In a micro servo's gear train, this compound gear idles on the 1.4 mm steel output shaft and also passes thrust. Taking its underside as zero, in mm: a 13-tooth pinion (module 0.25, 20°, shift +0.35) drives it from 6 away, reaching up to 1.0. It drives a 29-tooth wheel (module 0.3, 25°, shift −0.25), also 6 away, between 1.05 and 2.15.

Below, at −0.05, is a plastic seat ring from 2.6 to 4.6 across, which spans 250°. In its gap turns the 44-tooth wheel of the driving pinion, with its top at −0.25 and its tips 1.5 from this gear's axis. Above, at 2.4, is the output's 3 mm hub, which may push down with 50 N when an arm is screwed on. The gear carries 16 mN m at stall, in damp air at times. Annual quantity is 100,000.

The 6 mm centres fix the teeth: 35 on the wheel and 11 on the pinion. At stall the pinion's teeth carry 16/1.65 = 9.7 N over a 1.1 mm mesh, about 65 MPa at the root with a form factor of 0.45. That is all acetal has, so this gear is moulded in nylon with 30% glass, good for about 110 MPa even when damp.

The gear is 2.35 mm high, which leaves 0.05 mm of play at each thrust face. Its solid core takes the push: the hub bears on the pinion's end over at least 3.5 mm², so 14 MPa at most, and the wheel's underside spreads it on the seat.

The bore is 1.43 mm, for 0.03 mm of play, and leaves 0.6 mm of wall under the pinion's roots. Three gate wells stand at 3.2 mm radius, outside the seat ring, so the thrust face stays whole.

The part in CadQuery (millimetres):

```python
"""Second gear."""

import math
import cadquery as cq

HIGH_SEAM = 15.8
PLAY = 0.05  # at each thrust face of the gear
LEAD_IN = 0.3
POT_SHAFT_D = 1.4
BACKLASH = 0.015  # comes off each tooth
WHEEL_2 = (0.25, 35, -0.35, 20, 0)
PINION_2 = (0.3, 11, 0.25, 25, 0.01)
FACE_1 = 0.8
FACE_2 = 0.8
FACE_3 = 1.1
DECK_GAP, WHEEL_GAP = 0.2, 0.25
GEAR_1_Z = HIGH_SEAM + DECK_GAP
GEAR_2_Z = GEAR_1_Z + FACE_1 + WHEEL_GAP
GEAR_3_Z = GEAR_2_Z + FACE_2 + WHEEL_GAP
OUTPUT_Z = GEAR_3_Z + FACE_3 + WHEEL_GAP
BORE_PLAY = 0.03
GATES = 3
GATE_R = 3.2
WELL_D, WELL_DEPTH = 1.1, 0.25  # the gates tear off in these wells, clear of the wheel below


def polar(radius, angle):
    return radius * math.cos(angle), radius * math.sin(angle)


def tip_d(gear):
    module, teeth, shift, _, cut = gear
    return module * (teeth + 2 + 2 * shift) - 2 * cut


def gear_outline(gear, z=0):
    """Involute teeth with round roots at height z, with a tooth on +X."""
    module, teeth, shift, angle, cut = gear
    alpha, pitch = math.radians(angle), 2 * math.pi / teeth
    base, tip = module * teeth / 2 * math.cos(alpha), tip_d(gear) / 2
    root, working = tip + cut - 2.25 * module, tip + cut - 1.95 * module
    foot = max(base, working)
    middle = (foot + tip) / 2

    def half(radius):
        roll = math.acos(min(base / radius, 1))
        return (math.pi / 2 + 2 * shift * math.tan(alpha) - BACKLASH / module) / teeth + math.tan(alpha) - alpha - math.tan(roll) + roll

    outline = cq.Workplane("XY", origin=(0, 0, z)).moveTo(*polar(working, -half(foot)))
    for k in range(teeth):
        a = k * pitch
        if working < foot:
            outline = outline.lineTo(*polar(foot, a - half(foot)))
        outline = (
            outline
            .threePointArc(polar(middle, a - half(middle)), polar(tip, a - half(tip)))
            .threePointArc(polar(tip, a), polar(tip, a + half(tip)))
            .threePointArc(polar(middle, a + half(middle)), polar(foot, a + half(foot)))
        )
        if working < foot:
            outline = outline.lineTo(*polar(working, a + half(foot)))
        outline = outline.threePointArc(polar(root, a + pitch / 2), polar(working, a + pitch - half(foot)))
    return outline.close()


def gate_wells():
    """The wells of a wheel's pin gates, the first on -X."""
    well = cq.Solid.makeCone(WELL_D / 2, WELL_D / 2 - WELL_DEPTH / 2, WELL_DEPTH)
    return cq.Workplane("XY").polarArray(GATE_R, 180, 360, GATES).eachpoint(lambda loc: well.moved(loc))


wheel = WHEEL_2
face = FACE_2
pinion = PINION_2
height = OUTPUT_Z - PLAY - GEAR_2_Z
shaft_d = POT_SHAFT_D

result = (
    gear_outline(wheel).extrude(face)
    .union(gear_outline(pinion, face).extrude(height - face))
    .cut(cq.Workplane("XY").circle((shaft_d + BORE_PLAY) / 2).extrude(height))
    .edges(cq.selectors.NearestToPointSelector((0, 0, 0)))  # the bore's lower rim
    .chamfer(LEAD_IN / 2)
    .cut(gate_wells())
)
```
